In the gearbox of a transfer switch, overload protection is a corrugated tolerance ring that slips between the first wheel and the pinion it drives. This is that pinion. Heights are from the case's boss, in mm.

- It turns at about 490 rpm on a fixed 4 mm axle, in two bushes 5.5 mm outside and 8 mm long.
- The lid's underside is at 17.4.
- Tolerance ring: for a 9 mm journal, 6 mm wide, from 1.7 to 7.7. It slips at 1 N m and must not move forwards.
- Behind the ring, from 0.2 to 1.7, the wheel's hub has a lip with a 9.2 mm bore.
- Driven wheel: steel, 55 teeth, module 1, 20°, no profile shift, from 10.4 to 17.2. Centre distance 33.8 mm, reduction 4.58 to 1.
- The ring may slip whenever the switch's shaft is blocked, and its torque should stay the same.
- Make 12,000 a year, for greased running.

The journal under the tolerance ring is the surface that matters, since wear there would change the slipping torque. The pinion is sintered steel, hardened, with journal and bore ground afterwards.

It is pressed with teeth all along, a single section that needs no steps in the tool. The rear 7.5 mm is then turned down to the 9 mm journal. The end of the toothed part that remains makes the shoulder that stops the ring from moving forwards. A grinding wheel can't finish a sharp corner between journal and shoulder, and the ring's front edge lies right there. So the journal has a relief groove beside the shoulder, 1 mm wide and 0.2 mm deep, turned before hardening; 1.55 mm of wall is left under it. Behind the groove 6.5 mm of ground journal remain, and the ring bears on 5 mm of them.

With 55 teeth on the wheel, the reduction calls for 12 here. A profile shift of 0.3 modules keeps their roots from being undercut and gives the centre distance of 33.8 mm. At 1 N m the teeth carry 1 / 0.006 = 167 N.

The 5.5 mm bore takes both bushes and leaves 1.75 mm of wall under the ring. The length of 17 mm leaves 0.4 mm of end play between boss and lid.

The model, in build123d:

```python
"""First pinion. Its rear end, 0.2 mm in front of the case's boss, is z = 0."""

from math import acos, cos, degrees, pi, radians, sin, tan
from build123d import *

CUT = Mode.SUBTRACT
SIDES = (1, -1)


def polar(radius, angle, about=(0, 0)):
    return about[0] + radius * cos(radians(angle)), about[1] + radius * sin(radians(angle))


STAGES = ((0.8, 12, 54), (1, 12, 55), (1.5, 12, 46))  # module, pinion, wheel
SHIFT, PRESSURE_ANGLE = 0.3, 20  # only the pinions are shifted
AXLE_D = 4
LIMITER = (10.5, 9, 6)
RELIEF_W, RELIEF_DEPTH = 1, 0.2  # groove beside the shoulder, in which the grinding wheel runs out
GEAR_BUSH = (5.5, AXLE_D + 0.04, 8)
GEAR_BOSS = 175.6
GEAR_RIM = 193
GEAR_BACK = GEAR_BOSS + 0.2
GEAR_FRONT = GEAR_RIM - 0.2
FIRST_WHEEL_BACK = 177.3
FIRST_WHEEL_W = 6


def circles(z, diameter, *centres):
    with BuildSketch(Plane.XY.offset(z), mode=Mode.PRIVATE) as sketch:
        with Locations(*(centres or [(0, 0)])):
            Circle(diameter / 2)
    return sketch.sketch


def teeth(z, module, count, shift):
    """A spur gear's involute outline, with a tooth on +x, round roots and 0.15 modules of backlash in a pair."""
    pitch, pressure = module * count / 2, radians(PRESSURE_ANGLE)
    tip, working, root = (pitch + module * (shift + height) for height in (1, -1, -1.3))
    base, step = pitch * cos(pressure), 360 / count
    foot = max(base, working)

    def flank(r, side, centre):
        roll = acos(min(base / r, 1))
        half = (pi / 2 + 2 * shift * tan(pressure) - 0.075) / count + tan(pressure) - pressure - tan(roll) + roll
        return polar(r, centre + side * degrees(half))

    with BuildSketch(Plane.XY.offset(z), mode=Mode.PRIVATE) as sketch:
        with BuildLine(mode=Mode.PRIVATE) as tooth:
            for side in SIDES:
                ThreePointArc(*(flank(r, side, 0) for r in (foot, (foot + tip) / 2, tip)))
                if foot > working:
                    Line(flank(working, side, 0), flank(foot, side, 0))
            ThreePointArc(flank(tip, -1, 0), (tip, 0), flank(tip, 1, 0))
            ThreePointArc(flank(working, 1, 0), polar(root, step / 2), flank(working, -1, step))
        make_face([edge.rotate(Axis.Z, k * step) for k in range(count) for edge in tooth.edges()])
    return sketch.sketch


def pinion_teeth(z, stage):
    return teeth(z, STAGES[stage][0], STAGES[stage][1], SHIFT)


journal = FIRST_WHEEL_BACK + FIRST_WHEEL_W - GEAR_BACK
with BuildPart() as pinion:
    extrude(circles(0, LIMITER[1]), journal - RELIEF_W)
    extrude(circles(journal - RELIEF_W, LIMITER[1] - 2 * RELIEF_DEPTH), RELIEF_W)
    extrude(pinion_teeth(journal, 1), GEAR_FRONT - GEAR_BACK - journal)
    extrude(circles(0, GEAR_BUSH[0]), GEAR_FRONT - GEAR_BACK, mode=CUT)

result = pinion.part
```
